The upper and lower frames of a heavy-lift drone meet at two pairs of stacked rails. Eight M8 bolts hold them together, each passing down through both rails. The rails are titanium grade 2 box tube, 60 wide and 40 high with 1.5 mm walls, and would cave in under the bolts.

Design the piece that stops this, one in each rail at each bolt:

- it carries the bolt's 15 kN of preload through the full 40 mm height;
- the bolt's head and nut are 13 mm across and bear on it directly, without washers;
- the bolt must pass freely after welding;
- the rails are drilled to suit it, and it becomes part of them;
- at full thrust the joint is pulled apart with 12.5 kN in all.

640 a year, outdoors.

A plain tube does this job: 40 mm long to match the rail's height, 9 mm bore for the M8 bolt, 15.9 mm outside. It stands in a 16 mm hole through both walls of the rail and is welded at each face, so it is titanium like the rail, but of the stronger grade 4.

The tightest place is under the nut. It is 13 mm across flats, but its bearing face is only 11.6 mm, which over a 9 mm bore leaves 42 mm², so 15 kN gives 357 MPa. The rail's grade 2 yields at 275, so a sleeve of that grade would be overloaded by 30% there: it would yield and the bolt would lose preload. The head's bearing face is 12.3 mm and gives 272 MPa, which would leave grade 2 no room for the thrust. Grade 4 yields at 480 MPa or more and can be welded to the grade 2 rail. The welds must be dressed flush, so that head and nut sit flat. Even with a bolt's whole 1.6 kN share of the thrust on top of the preload, the nut then gives 395 MPa and the head 301, both below grade 4's yield. The sleeve's own section is 135 mm² and sees 111 MPa. The outside is larger than the head, so the head never bears on the 1.5 mm wall.

Full thrust pulls on the bolts with 12.5 / 8 = 1.6 kN each on average, far below the preload, so the rails stay shut.

It is turned, drilled and parted from bar in one chucking, which suits 640 short pieces.

CAD program (FreeCAD, mm):

```python
"""Crush sleeve, titanium grade 4: grade 2 would yield under the nut."""

import FreeCAD as App
import Part
from FreeCAD import Vector

RAIL = (60, 40, 1.5)
SLEEVE_D = 16
WELD_PLAY = 0.1
CLEAR = {4: 4.5, 5: 5.5, 6: 6.6, 8: 9, 10: 11}


def drill(shape, places, d, depth):
    for place in places:
        shape = shape.cut(Part.makeCylinder(d / 2, depth, place, Vector(0, 0, -1)))
    return shape


part = Part.makeCylinder((SLEEVE_D - WELD_PLAY) / 2, RAIL[1])
part = drill(part, [Vector(0, 0, RAIL[1])], CLEAR[8], RAIL[1])

result = part
Part.show(result)
```
